A drone's arm folds about an upright axis. This piece is its upper bearing, and it also holds the arm open or folded 60° anticlockwise.

Datum: the fold axis at the top plate's underside; u points outward along the open arm; depths go down.
- M3 screws come through the plate at u ±14, v ±15.5 mm. Inboard they run on into 5 mm spacers whose tops are at 5 mm depth; outboard the arm swings beneath.
- The arm's 19.94 mm journal tops out at 2.7 mm. Its shoulder, at 11 mm, needs 0.3 mm of play and carries thrust.
- A 24 mm button sinks to 2.5 mm.
- A steel bar, 30 × 5.94 × 3.5 mm, lies across the open arm. Its top is at 4.5 mm when locked and 7.5 mm when pressed. The top 2.5 mm of its ends narrows by 5° a side.
- Loads: 28 N m of twist, 250 N level.
- Outdoors; 900 a year.

Twist decides the material. The bar's flanks meet this piece from 9.6 mm out to the bar's end at 15 mm, so each end pushes with 28 N m / (2 × 12.3 mm), about 1,140 N, or 84 MPa on a flank of 5.4 × 2.5 mm. Aluminium 7075-T6 takes that, and anodising resists wear from the bar and the journal. It is milled.

A 32 mm ring, 10.7 mm deep, leaves the 0.3 mm of play. Two tracks are cut 3.7 mm up from below, which gives the pressed bar 0.5 mm of headroom. Their end walls stop the arm at 0 and 60°. There, tapered notches match the bar's flanks. They are 3.4 mm deep for a 2.5 mm bite, so a worn bar can rise further and still seat tight. The lands between the tracks take the thrust.

Four ears, 5 mm thick, reach the screws and leave the arm free below. The outboard pair is tapped, as there is no spacer beneath it to screw into. A 24.6 mm recess receives the button.

The model, in OpenSCAD:

```openscad
/* Pivot seat. Hangs under the top plate, for an arm that folds anticlockwise. The pressed lock bar swings in two tracks, whose end walls stop
the arm; at either end it springs up into a pair of tapered notches. The lands between the tracks take the arm's thrust.

The model stands on its underside, z = 0, with z up and x along u; the top plate's underside is at z = 10.7 mm. Only PAD_Z and the
constants from DECK_Z to JOURNAL_TOP are heights from the arm's centreline, which lies 25 mm below the top plate. */

$fn = 96;
eps = 0.01;

FOLD = 60;
M3 = 3;
M3_CLEAR = 3.2;
ROOT_SPACER_L = 35;
PLATE_SPACER_L = 40;
LEAD_IN = 0.3;
PLATE_T = 2;
ROOT_U = 14;
ROOT_V = 15.5;
BLOCK_AF = 28;
PAD_Z = BLOCK_AF / 2;
FLANGE_T = 1;
LOCK_W = 5.94;
LOCK_H = 3.5;
LOCK_TRAVEL = 3;
LOCK_BITE = 2.5;  // the bite is its depth in the notches
TAPER = 5;
SEAT_BORE = 20;
SEAT_RING_D = 32;
SEAT_EAR_W = 7;
SEAT_BLEND = 3.5;
END_PLAY = 0.3;
NOTCH_RESERVE = 0.9;  // the reserve lets a worn bar rise further
RECESS_D = 24.6;
RECESS_GAP = 0.2;
DISC_T = 1.5;
DECK_Z = -PAD_Z - FLANGE_T;  // the bottom plate's upper face
TOP_Z = DECK_Z + PLATE_SPACER_L;
SEAT_Z = PAD_Z + END_PLAY;
LOCK_Z = PAD_Z + LOCK_TRAVEL;
DISC_Z = TOP_Z + PLATE_T - DISC_T;
JOURNAL_TOP = DISC_Z - LOCK_TRAVEL - RECESS_GAP;
SEAT_H = TOP_Z - SEAT_Z;
SEAT_EAR_Z = DECK_Z + ROOT_SPACER_L - SEAT_Z;
RECESS_Z = JOURNAL_TOP - SEAT_Z;
TRACK_H = LOCK_Z + LOCK_H - LOCK_BITE - SEAT_Z;
NOTCH_H = LOCK_BITE + NOTCH_RESERVE;

// The point r along a bearing.
function polar(angle, r) = [r * cos(angle), r * sin(angle)];

// Half the width of the lock bar's ends and of their notches, at that height above the notch's mouth.
function flank(height) = LOCK_W / 2 - height * tan(TAPER);

module outline() {
    offset(r = -SEAT_BLEND) offset(delta = SEAT_BLEND) {
        circle(d = SEAT_RING_D);
        for (u = [-ROOT_U, ROOT_U], v = [-ROOT_V, ROOT_V])
            hull() {
                circle(d = SEAT_EAR_W);
                translate([u, v]) circle(d = SEAT_EAR_W);
            }
    }
}

module bore() {
    rotate_extrude()
        polygon([
            [0, -eps], [SEAT_BORE / 2 + LEAD_IN, -eps], [SEAT_BORE / 2 + LEAD_IN, 0],
            [SEAT_BORE / 2, LEAD_IN], [SEAT_BORE / 2, RECESS_Z],
            [RECESS_D / 2, RECESS_Z], [RECESS_D / 2, SEAT_H + eps], [0, SEAT_H + eps]
        ]);
}

// The track starts inside the bore.
module track() {
    translate([0, 0, -eps])
        linear_extrude(TRACK_H + eps)
            polygon([
                polar(90, SEAT_BORE / 4), polar(90, SEAT_RING_D),
                polar(90 + FOLD, SEAT_RING_D), polar(90 + FOLD, SEAT_BORE / 4)
            ]);
}

module notches() {
    rotate([90, 0, 0])
        linear_extrude(2 * SEAT_RING_D, center = true)
            polygon([
                [flank(0), -eps], [flank(0), TRACK_H], [flank(NOTCH_H), TRACK_H + NOTCH_H],
                [-flank(NOTCH_H), TRACK_H + NOTCH_H], [-flank(0), TRACK_H], [-flank(0), -eps]
            ]);
}

module hole(d) {
    translate([0, 0, -eps]) cylinder(d = d, h = SEAT_H + 2 * eps);
}

difference() {
    union() {
        translate([0, 0, SEAT_EAR_Z]) linear_extrude(SEAT_H - SEAT_EAR_Z) outline();
        cylinder(d = SEAT_RING_D, h = SEAT_EAR_Z);
    }
    bore();
    for (a = [0, 180]) rotate(a) track();
    for (a = [0, FOLD]) rotate(a) notches();
    for (v = [-ROOT_V, ROOT_V]) {
        translate([-ROOT_U, v]) hole(M3_CLEAR);
        translate([ROOT_U, v]) hole(M3);
    }
}
```
